This piece holds two belt idlers at one end of a gantry's beam. Its datum is the seat on the beam's 40 mm wide tongue: z up from the seat, x from the tongue's middle, u outward from the shoulder that ends the seat. The seat is sunk 0.7 mm into the tongue and is 16.2 mm long. The idlers are 15 mm across and turn about vertical axes at x = ±25.5, u = 3.07; their sleeves, 11.4 mm long, start at z = 1.7.

Each axle has a 2.98 mm shank from z = -0.9 to 14.6 and a 4.08 mm knurled head above it, up to 16.9. The tongue has an M3 thread at x = 0, u = 11.8, for an M3 x 16 screw; it is 4.3 mm thick there and lies on a guide's carriage. Two screw heads, 5.5 mm across, stand 1.2 mm above the seat at x = ±10, u = 4. A roof lies at z = 18.4. At the end of travel a fixed block comes near, with a 45 degree corner from (24.5, 12.05) to (30, 6.55) in x and u. The block is slotted from z = 1.7 to 13.2, and the idler's rim enters the slot. The belt pulls toward the shoulder with up to 248 N. Build 1,600 a year.

The belt always pulls toward the shoulder, so the holder's back face takes the 248 N and one M3 screw is enough to keep it down. The belt pulls 7.4 mm above the seat and the shoulder's middle is at 0.35 mm, so the pull also tips the holder: 248 x 7.05 / 11.8 gives about 150 N on the screw, which an M3 carries easily. The piece also straddles the tongue with 0.2 mm of play and reaches 1 mm down its sides, so it can't turn about that screw.

I mill it from 6061 bar and cut both jaws and both axle bores in one clamping, to keep the idlers parallel. The jaws are 11.5 mm apart, 0.1 mm more than the sleeves. The upper jaw is 3.8 mm thick and has a 4 mm bore with a step where the axle's head stops. The lower jaw is 2.7 mm thick at the axle, and 1.7 mm where it passes over the tongue's edge.

A notch in the back, 27 mm wide and 7.9 mm deep, clears the two screw heads. The outer corners are cut at 45 degrees, parallel to the fixed block's corner, and pass it by 1.4 mm. The top is at z = 17, which leaves 1.4 mm under the roof.

CAD program (CadQuery, mm):

```python
"""Idler holder. The seat is at z = 27.8 and its shoulder at y = -16.5; y points outward, as u does."""

import math
import cadquery as cq

SIDE_W = 42
EDGE, EDGE_R, LEAD = 0.3, 0.5, 0.3  # broken edges, rounded long edges, lead-in of holes
CLEAR = {3: 3.4, 4: 4.5}
HEAD_BORE = {3: 6, 4: 7.4}
BELT_PITCH = 2
BELT_H = 35.2
BELT_BACK = 0.38
PINION_TEETH = 19
FEED = PINION_TEETH * BELT_PITCH
PITCH_R = FEED / (2 * math.pi)
PULLEY_L = 10.4
PULLEY_H = BELT_H - PULLEY_L / 2
CORNER_D = 14
CORNER_X = 25.5
CORNER_U = -(PITCH_R + BELT_BACK + CORNER_D / 2)
AXLE_D = 3
AXLE_HEAD_D = 4
AXLE_SHANK = 15.5
AXLE_LOW = 26.9
AXLE_SEAT = AXLE_LOW + AXLE_SHANK
SPACER_PROUD = 0.5
JAW_PLAY = 0.1
SPACER_L = PULLEY_L + 2 * SPACER_PROUD
JAW_LOW = PULLEY_H - SPACER_PROUD
JAW_HIGH = JAW_LOW + SPACER_L + JAW_PLAY
BEAM_TOP = 44.8
TONGUE_W = 40
HOLDER_X, HOLDER_BACK, HOLDER_SHOULDER, HOLDER_FRONT, HOLDER_LOW = 29, -16.5, -11, -0.7, 26.8
HOLDER_THROAT, NOTCH_X, NOTCH_U, NOTCH_R = 16.5, 13.5, -8.6, 3.2  # the notch's corners have the cutter's radius
HOLDER_SCREW_U, HOLDER_SINK, HOLDER_PLAY = -4.7, 4.7, 0.2  # the screw's tip stays clear of the carriage under the tongue
HOLDER_SEAT = 27.8
ON_BASE = (True, True, False)


def symmetric(half):
    """The corners of one half and of their mirror image."""
    return half + [(-x, y) for x, y in reversed(half)]


def holder_outline():
    taper = HOLDER_X - (HOLDER_FRONT - HOLDER_SHOULDER)
    return symmetric([(NOTCH_X, NOTCH_U), (NOTCH_X, HOLDER_BACK), (HOLDER_X, HOLDER_BACK), (HOLDER_X, HOLDER_SHOULDER), (taper, HOLDER_FRONT)])


def in_notch(edge):
    return abs(edge.Center().y - NOTCH_U) < 0.01


holder = (
    cq.Workplane("XY", origin=(0, 0, HOLDER_LOW))
    .polyline(holder_outline())
    .close()
    .extrude(BEAM_TOP - HOLDER_LOW)
)
holder = holder.edges("|Z").filter(lambda e: not in_notch(e)).fillet(EDGE_R)
holder = holder.edges("|Z").filter(in_notch).fillet(NOTCH_R)
holder = holder.faces(">Z").edges().chamfer(EDGE)

# It straddles the tongue, and has a jaw for an idler at each end
tongue = cq.Workplane("XY").box(TONGUE_W + HOLDER_PLAY, SIDE_W, HOLDER_SEAT, centered=ON_BASE)
jaws = (
    cq.Workplane("XY", origin=(0, 0, JAW_LOW))
    .pushPoints([(s * (HOLDER_THROAT + HOLDER_X / 2), 0) for s in (-1, 1)])
    .box(HOLDER_X, SIDE_W, JAW_HIGH - JAW_LOW, centered=ON_BASE)
)
holder = holder.cut(tongue).cut(jaws)

holder = (
    holder.faces(">Z")
    .workplane(origin=(0, 0, BEAM_TOP))
    .pushPoints([(s * CORNER_X, CORNER_U) for s in (-1, 1)])
    .cboreHole(AXLE_D, AXLE_HEAD_D, BEAM_TOP - AXLE_SEAT)
)
holder = (
    holder.faces(">Z")
    .edges("%CIRCLE")
    .filter(lambda e: abs(e.radius() - AXLE_HEAD_D / 2) < 0.01)
    .chamfer(LEAD)
)
holder = (
    holder.faces(">Z")
    .workplane(origin=(0, 0, BEAM_TOP))
    .pushPoints([(0, HOLDER_SCREW_U)])
    .cboreHole(CLEAR[3], HEAD_BORE[3], HOLDER_SINK)
)

result = holder
```
